Under each wing hangs a boom with a lift rotor at either end. This piece joins the boom to the wing's main sleeve.

Datum is the boom tube's axis, which runs fore and aft; the tube is 25 across. The sleeve, a glass tube 32 across, runs along the span 38.5 above it. From below, a cap that is already bonded on the tube is drawn up by two M5 × 20 screws, 17.5 to each side of the axis. Their heads bear 10 below it. The cap's upper face ends 0.05 below the axis. The boom must come off for service.

The front rotor gives up to 100 N, 506 ahead of this joint; the next joint is 130 behind. With the rear rotor idle, the boom pushes up here with 490 N. With the front one idle it pulls down with 315 N. A fairing covers the joint, but rain gets into it. Yearly need: 300.

Screws that are undone for service need real threads, and the two bores must stand square to each other. That calls for milled aluminium 6061-T6, anodised.

The upper end is a ring round the sleeve, bored to 32.1 for adhesive and about 2 thick. It is 44 long, which spreads the load over the glass tube. Below it a post 14 thick comes down to the boom tube and ends in a half-round cradle of 25. Fillets of 7 lead from post to ring.

The post's end is 0.05 above the axis, so a gap of 0.1 stays open to the cap until the screws close it.

The threads are 14 deep, and the screws reach 10 into them. Between thread and tube 2.5 mm of metal remain, and 2 mm outside. 490 N pressing on the cradle, 25 × 14, is 1.4 MPa, so screws and tubes set the size, not stress.

The model, in CadQuery:

```python
"""Front boom fitting. A ring on a joiner's sleeve with a cradle for the boom tube, whose axis is y"""

import cadquery as cq

SIDES = (1, -1)  # left, right
MAIN_Z = 310
MAIN_SLEEVE = 32
TUBE_Z = 271.5
TUBE_D = 25
FITTING_WIDTH = 44
FITTING_T = 14
FITTING_RING = 2
FITTING_SCREW_X = 17.5
CAP_GAP = 0.1  # the caps are bonded on the tube; their screws draw them face to face with the fittings, and cannot crush it

top = MAIN_Z - TUBE_Z
screws = [(side * FITTING_SCREW_X, 0) for side in SIDES]

ring = (
    cq.Workplane("YZ", origin=(0, 0, top))
    .circle(MAIN_SLEEVE / 2 + FITTING_RING)
    .extrude(FITTING_WIDTH / 2, both=True)
)
web = (
    cq.Workplane("YZ", origin=(0, 0, (top + CAP_GAP / 2) / 2))
    .rect(FITTING_T, top - CAP_GAP / 2)
    .extrude(FITTING_WIDTH / 2, both=True)
)
bore = (
    cq.Workplane("YZ", origin=(0, 0, top))
    .circle((MAIN_SLEEVE + 0.1) / 2)
    .extrude(FITTING_WIDTH / 2, both=True)
)
cradle = cq.Workplane("XZ").circle(TUBE_D / 2).extrude(FITTING_T, both=True)

fitting = (
    ring.union(web)
    .edges("|X")
    .filter(lambda e: 5 < e.Center().z < top and abs(abs(e.Center().y) - FITTING_T / 2) < 0.01)
    .fillet(7)
    .cut(bore)
    .cut(cradle)
    .cut(cq.Workplane("XY").pushPoints(screws).circle(5 / 2).extrude(14))  # M5
    .cut(cq.Workplane("XY").pushPoints(screws).circle(4.2 / 2).extrude(16))
)

result = fitting
```
